Design the plate that closes the top of a felling head's tilt frame, carries the head from the crane and steadies the standing stem.

- Datum: the rotator's axis, with "forward" toward the stem.
- Above: a 12 mm hitch base, held by four M16 × 30 screws on a 173 mm circle, at 60° to either side of the fore-and-aft line.
- Sides: two cheeks with inner faces 98 mm from the middle. They run from 107 mm forward to 83 mm back.
- Below: two 12 mm lugs are welded on, 51 to 63 mm from the middle. Together they push up and forward with as much as 78 kN.
- Stem: up to 500 mm thick. It rests against a post whose face is 152 mm forward, and must not slip round it.
- Hanging load: 6.6 kN, with jerks.
- Outdoors, with bark and grit. 60 a year.

Three jobs meet in one flat piece, so I use 16 mm S355, laser cut, then drilled and tapped. The thickness gives the M16 screws a full diameter of thread. No nuts are needed underneath, where the lugs leave little room. With the hanging load doubled and centred, each screw carries only about 3.3 kN.

The body is 196 mm wide and fits between the cheeks. In front of them it spreads to 304 mm, which gives a broad toothed edge.

The middle tooth stands 152 mm forward, level with the post's face, so a gripped stem bears on both. The other six tips lie just behind an arc of 500 mm radius. A round stem therefore seats on the middle tooth, and the outer ones bite only when the stem is lumpy or sits askew. Cutting the teeth in the plate's own edge saves a separate welded strip.

The part in build123d (millimetres):

```python
"""Top plate. Its toothed front edge bears on the stem.

The rotator's axis is at x = 120, forward is -x, and the underside is z = 0."""

import math
from build123d import *

ROTATOR_X = 120
POST_X = -20
POST_T = 12
POST_FACE = POST_X - POST_T
CHEEK_T = 10
CHEEK_HIGH = 108
TOP_T = 16
TOP_X = (13, 200)
TEETH = [(POST_FACE, 0), (-18, 26), (-34, 52), (-23, 77), (-42, 102), (-30, 124), (-52, 148), (-46, 152), (12, 118)]
HITCH_PCD = 173                                 # circle of the hitch base's four M16 screws


def polar(r, degrees, about=(0, 0)):
    return (about[0] + r * math.cos(math.radians(degrees)), about[1] + r * math.sin(math.radians(degrees)))


UP = (0, 0, 1)


def outline(corners, plane=Plane.XY):
    """A polygon of corners (x, y) or (x, y, radius)."""
    with BuildSketch(plane) as sketch:
        with BuildLine():
            points, ends = [Vector(c[:2]) for c in corners], []
            for k, corner in enumerate(corners):
                a, b = ((points[j % len(points)] - points[k]).normalized() for j in (k - 1, k + 1))
                radius, half = (corner[2] if len(corner) > 2 else 0), math.radians(a.get_angle(b)) / 2
                ends.append([points[k] + way * radius / math.tan(half) for way in (a, b)])
                if radius:
                    ThreePointArc(ends[k][0], points[k] + (a + b).normalized() * radius * (1 / math.sin(half) - 1), ends[k][1])
            for k in range(len(points)):
                Line(ends[k - 1][1], ends[k][0])
        make_face()
    return sketch.sketch


HITCH_HOLES = [polar(HITCH_PCD / 2, 60 * k, (ROTATOR_X, 0)) for k in (1, 2, 4, 5)]

half = CHEEK_HIGH - CHEEK_T
side = TEETH[1:] + [(TEETH[-1][0], half), (TOP_X[1], half)]
with BuildPart() as plate:
    extrude(outline([TEETH[0]] + [(x, -y) for x, y in side] + side[::-1]), TOP_T, dir=UP)
    with Locations(*HITCH_HOLES):
        Hole(8)

result = plate.part
```
